Inside an ion pump, this part connects a pin that arrives from the side with the live anode below it. The pin is pushed in blind when its flange is bolted on, and must come out again the same way.

Take as datum the top of the anode's strap, a flat 304L strip 20 mm wide, under the pin's contact plane. The pin's axis is 51.1 mm up and parallel to the strip. The strip continues 26 mm from that plane toward the side the pin comes from. The pin ends in a shoulder 6 mm across with a nose 2.5 mm across and 7 mm long ahead of it. Contact force should be about 3 N, straight along the pin, as the pin is brazed to a ceramic.

The part is at 7 kV inside an earthed tube of 38 mm bore and needs 4 mm of clearance. It carries milliamperes, in vacuum, through bakes at 250 °C. One per pump, 400 yearly.

A leaf spring standing on the strap makes contact by being pushed, so nothing has to be fastened through the port. It is 301 spring strip, 0.61 mm thick and 8 mm wide, laser cut and bent once.

The shape drawn is the fitted one, upright. Free, it leans 6° toward the pin, so the shoulder pushes it back about 5.4 mm at 51 mm height. A plain cantilever of that section then gives about 3.5 N and 360 MPa at its foot. The give of the bend brings the force near 3 N.

The eye is a slot 4 mm wide and 7 mm high. The nose enters with 0.75 mm of play each side and more in height, so the leaf pushes the pin only along its axis. The shoulder is wider than the slot and bears on both edges.

The 16 mm foot lies on the strip on the pin's side and is spot welded. The upper corners are rounded to 2.5 mm, as sharp live corners invite discharge.

The part in build123d (millimetres):

```python
"""Anode lead. A contact leaf: the pin's nose passes its eye with play, so the brazed pin is pushed only along its axis.

The origin is on top of the strap at the back of the leaf, 0.61 behind the pin's contact plane; the pin comes from +X.
"""

from build123d import *

YOKE_H = 72
COVER_T = 1.21
BASE_Z = COVER_T  # heights in the pump, from its underside; they give the pin's height over the strap
FIELD_Z = BASE_Z + YOKE_H / 2
BODY_H = 90
PORT_RISE = 29
BODY_TOP = BASE_Z + BODY_H
PORT_Z = BODY_TOP + PORT_RISE
CELL_D = 20
ROWS = 3
STRAP_T = 0.91
LEAD_W, LEAD_T, LEAD_R, LEAD_FOOT, EYE_L, EYE_W = 8, 0.61, 2.5, 16, 7, 4
ANODE_Z = FIELD_Z + 1  # the middle of the anode's height
ANODE_H = ROWS * CELL_D
LEAD_Z = ANODE_Z + ANODE_H / 2 + STRAP_T
EYE_Z = PORT_Z - LEAD_Z
LEAD_H = EYE_Z + (EYE_L + LEAD_W - EYE_W) / 2


def channel(width, depth, t, r):
    """Section of a bent U: the outside of its web on x = 0, its legs toward -x."""
    with BuildSketch() as section:
        with Locations((-depth, 0)):
            RectangleRounded(2 * depth, width, r + t)
            RectangleRounded(2 * (depth - t), width - 2 * t, r, mode=Mode.SUBTRACT)
        Rectangle(depth, width, align=(Align.MAX, Align.CENTER), mode=Mode.INTERSECT)
    return section.sketch


def corner(height, depth, t, r):
    """Section of a bent L: its outside corner on the origin, its legs toward -y and -x."""
    with BuildSketch() as section:
        with Locations((0, -height)):
            add(channel(2 * height, depth, t, r))
        Rectangle(depth, height, align=Align.MAX, mode=Mode.INTERSECT)
    return section.sketch


with BuildPart() as p:
    with BuildSketch(Plane.XZ):
        add(corner(LEAD_H, LEAD_FOOT, LEAD_T, LEAD_R), rotation=180)
    extrude(amount=LEAD_W / 2, both=True)
    fillet(p.edges().filter_by(Axis.X).group_by(Axis.Z)[-1], LEAD_R)
    with BuildSketch(Plane.YZ), Locations((0, EYE_Z)):
        SlotOverall(EYE_L, EYE_W, rotation=90)
    extrude(amount=LEAD_T, mode=Mode.SUBTRACT)

result = p.part
```
